A lever in a toy dog's chest takes its motion from a turning eccentric and passes it to the neck. It pivots on a fixed steel rod, 2.5 mm across. The eccentric is an acetal disc 9.8 mm across with a throw of 2.2 mm, on a shaft 12 mm straight below the rod. The neck's ball, 3.4 mm across, lies 10.7 mm from the rod, 17° forward of straight up, and pushes back with up to 12.5 N.

Along the rod, the eccentric's flange is at 0 and a fixed boss at 4.8 mm; the ball's centre is at 1.3 mm. On the flange's far side the rod is free for more than 10 mm. The parts are greased, and 100,000 levers are needed a year.

Both partners move in arcs that differ from the lever's own, so each end is an open fork. With grease, acetal slides well enough on the acetal disc and ball, and one moulding makes both forks.

The wide fork's slot is 9.96 mm, the narrow one's 3.56 mm: 0.08 mm of play on each side, since more would show as a loose head. The wide slot's round end clears the disc by 0.28 mm at its highest point. The prongs are 1.5 mm thick and 4.4 mm wide. With the disc at its lowest they carry 12.5 × 10.7 / 14.2 = 9.4 N, which bends them to under 30 MPa.

A lever 4.4 mm wide would tilt on its rod, because the ball pushes off centre. A 5 mm hub therefore runs on past the flange and makes the bearing 11.3 mm long, with a 2.7 mm bore.

The model, in CadQuery:

```python
"""Rocker. Its wide fork rides on the eccentric, its narrow one on the neck lever's ball.

The rod's axis is z, from the hub's free end; y is up and x to the tail. The eccentric's flange is at z = 6.7, the fixed boss at 11.5."""

import math
import cadquery as cq

NECK_AT, NECK_LEAN = (-7, 76.5), 36
DRAFT = 0.7
PLAY = 0.2
CRANK_AT = (1.5, 47)
GUIDE_RISE = 12  # guide rod above the crankshaft
GUIDE_AT = (CRANK_AT[0], CRANK_AT[1] + GUIDE_RISE)
ROD_D = 2.5
NECK_BALL, NECK_BALL_D, NECK_THROW = (8, -9), 3.4, 2.2  # the ball: aside of the neck's axis, and up it
ECCENTRIC_D = 9.8
ROCKER_X = (6.9, 11.3)


def cosd(angle):
    return math.cos(math.radians(angle))


def sind(angle):
    return math.sin(math.radians(angle))


def tand(angle):
    return math.tan(math.radians(angle))


def toward(start, length, angle):
    return (start[0] + length * cosd(angle), start[1] + length * sind(angle))


def heading(a, b):
    return math.degrees(math.atan2(b[1] - a[1], b[0] - a[0]))


NECK_BALL_AT = toward(NECK_AT, NECK_BALL[1], 90 + NECK_LEAN)
ROCKER_ARM, ROCKER_ANGLE = math.dist(GUIDE_AT, NECK_BALL_AT), heading(GUIDE_AT, NECK_BALL_AT)

wide, narrow, reach = ECCENTRIC_D / 2 + 0.08, NECK_BALL_D / 2 + 0.08, GUIDE_RISE + NECK_THROW + 1.5
crotch = GUIDE_RISE - NECK_THROW - PLAY

wide_fork = [
    (-wide - 1.5, -reach),
    (wide + 1.5, -reach),
    (wide + 1.5, -7),
    (2.6, 0),
    (-2.6, 0),
    (-wide - 1.5, -7),
]
narrow_fork = [
    (0, -2.4),
    (ROCKER_ARM - 3, -narrow - 1.5),
    (ROCKER_ARM + 1.8, -narrow - 1.5),
    (ROCKER_ARM + 1.8, narrow + 1.5),
    (ROCKER_ARM - 3, narrow + 1.5),
    (0, 2.4),
]
profile = (
    cq.Sketch()
    .circle(3)
    .polygon(wide_fork + wide_fork[:1])
    .push([(0, -crotch - 5)])
    .slot(10, 2 * wide, angle=90, mode="s")
    .reset()
    .polygon(narrow_fork + narrow_fork[:1], angle=ROCKER_ANGLE)
    .push([toward((0, 0), ROCKER_ARM + 2, ROCKER_ANGLE)])
    .slot(6, 2 * narrow, angle=ROCKER_ANGLE, mode="s")
    .reset()
    .clean()
)

hub = cq.Solid.makeCone(
    5 / 2,
    5 / 2 - ROCKER_X[0] * tand(DRAFT),
    ROCKER_X[0],
    cq.Vector(0, 0, ROCKER_X[0]),
    cq.Vector(0, 0, -1),
)
bore = cq.Workplane("XY").circle((ROD_D + PLAY) / 2).extrude(12)

rocker = (
    cq.Workplane("XY")
    .workplane(offset=ROCKER_X[0])
    .placeSketch(profile)
    .extrude(ROCKER_X[1] - ROCKER_X[0], taper=DRAFT)
    .union(cq.Workplane(obj=hub))
    .cut(bore)
    .faces("<Z")
    .edges(cq.selectors.RadiusNthSelector(0))
    .chamfer(0.3)
)

result = rocker
```
